Carries the motor's rotor in a robot's leg drive and turns the reducer. Distances run from the rear face of the front bearing.

- Two bearings, 12 × 21 × 5 mm: the front one ends at the datum, the rear one lies 22 to 27 mm behind it. Allow for heat growth.
- Reducer input: a square socket, 9 mm across flats, from 5.7 to 13.5 mm ahead. It is fitted after the shaft, whose front end passes through the front bearing.
- Rotor hub 0.5 to 11.5 mm behind, brake disc 13 to 20 mm behind. Both have 14 mm bores with two flats, 12.5 mm across.
- Encoder hub, 12.1 mm bore, directly behind the rear bearing.
- A 3 mm spindle turns separately through the middle. It carries a magnet cup at the rear: a 4.4 mm neck 25.5 to 29.8 mm behind, then a 6 mm collar.
- 8.8 N m peak, 4 N m from the brake, 2,080 rpm.
- 300 a year.

Glue alone would be a poor way to pass 8.8 N m through a warm motor, so every torque joint has a shape. The front ends in a square, 8.94 mm across flats and 8 mm long. Its corners are turned to 11.8 mm to pass the 12 mm bearing. The middle is 14 mm with two flats, 12.38 mm across, for rotor and brake. Retaining compound only fills the play.

The square is the weakest place. Counted as a plain tube, 8.94 mm over the 5 mm bore, it sees 70 MPa at peak, which 42CrMo4 carries easily. The bore leaves 1 mm all round the spindle, but only 0.3 mm round the neck of its magnet cup. The shaft ends 0.3 mm short of the cup's collar.

The 14 mm body forms the front bearing's shoulder. It ends 0.2 mm short of the rear bearing, so it cannot force the two apart. That gap is no room to grow, since the rear bearing's inner ring is pressed on and moves with the shaft. Warmed by 60 °C, the aluminium housing outgrows the shaft by about 0.02 mm over the 27 mm between the bearings. Their own end play must take this, so order both with C3 clearance. The journals are ground slightly over 12 mm for a light press, and the rear one runs on 2.5 mm to carry the encoder hub. The shaft is turned from bar, then the flats and square are milled.

The part in CadQuery (millimetres):

```python
"""Rotor shaft large. Z = 0 is the drive's mounting face; the brief's datum, the rear face of the front bearing, lies at Z = -27, and ahead is +Z."""

import math
import cadquery as cq

JOURNAL = 0.008
END_PLAY = 0.2
WEB = 2.5
HUB = 3.5
END_TURN = 3
SPIGOT = 1.5
SHIELD = 5
LAND = 6
SHAFT_BORE = 5
SIDES, FLATS, NOSE = 4, 9, 8  # sides, width across flats and length of the nose that drives the reducer
NOSE_BACK, NOSE_RELIEF = 1.5, 0.2  # the nose begins behind the reducer; its corners pass the front bearing
FLAT = 0.75
FLAT_PLAY = 0.12
SHAFT_TAIL = 5

stack = 18
gear = 20  # depth of the reducer
shaft = 12

root = -gear - NOSE_BACK  # of the shaft's nose
tip = root + NOSE
web = -gear - 1 - WEB
hub = web - HUB
stator = web - 1
shield = stator - stack - 2 * END_TURN - 0.5
land = shield - SPIGOT - SHIELD - LAND

tail, journal, nose, body = land + SHAFT_TAIL, shaft + JOURNAL, shaft - NOSE_RELIEF, shaft + 2
rear = shield + END_PLAY
c = 0.3

# Half section of the shaft, turned about Z
part = (
    cq.Workplane("XZ")
    .polyline([
        (SHAFT_BORE / 2, tip),
        (nose / 2 - c, tip), (nose / 2, tip - c),
        (nose / 2, root),
        (journal / 2, root - c),
        (journal / 2, hub),
        (body / 2 - c, hub), (body / 2, hub - c),
        (body / 2, rear + c), (body / 2 - c, rear),
        (journal / 2, rear),
        (journal / 2, tail + c), (journal / 2 - c, tail),
        (SHAFT_BORE / 2, tail),
    ])
    .close()
    .revolve(360, (0, 0, 0), (0, 1, 0))
)

# Square nose
nose_cut = (
    cq.Workplane("XY", origin=(0, 0, root))
    .circle(body / 2)
    .polygon(SIDES, (FLATS - FLAT_PLAY / 2) / math.cos(math.pi / SIDES))
    .extrude(tip - root)
)

# Two flats on the body
across = body - FLAT_PLAY - 2 * FLAT
flat_cut = (
    cq.Workplane("XY", origin=(0, 0, shield))
    .pushPoints([(-(across + body) / 2, 0), ((across + body) / 2, 0)])
    .rect(body, 2 * body)
    .extrude(stator - END_TURN - shield)
)

result = part.cut(nose_cut).cut(flat_cut)
```
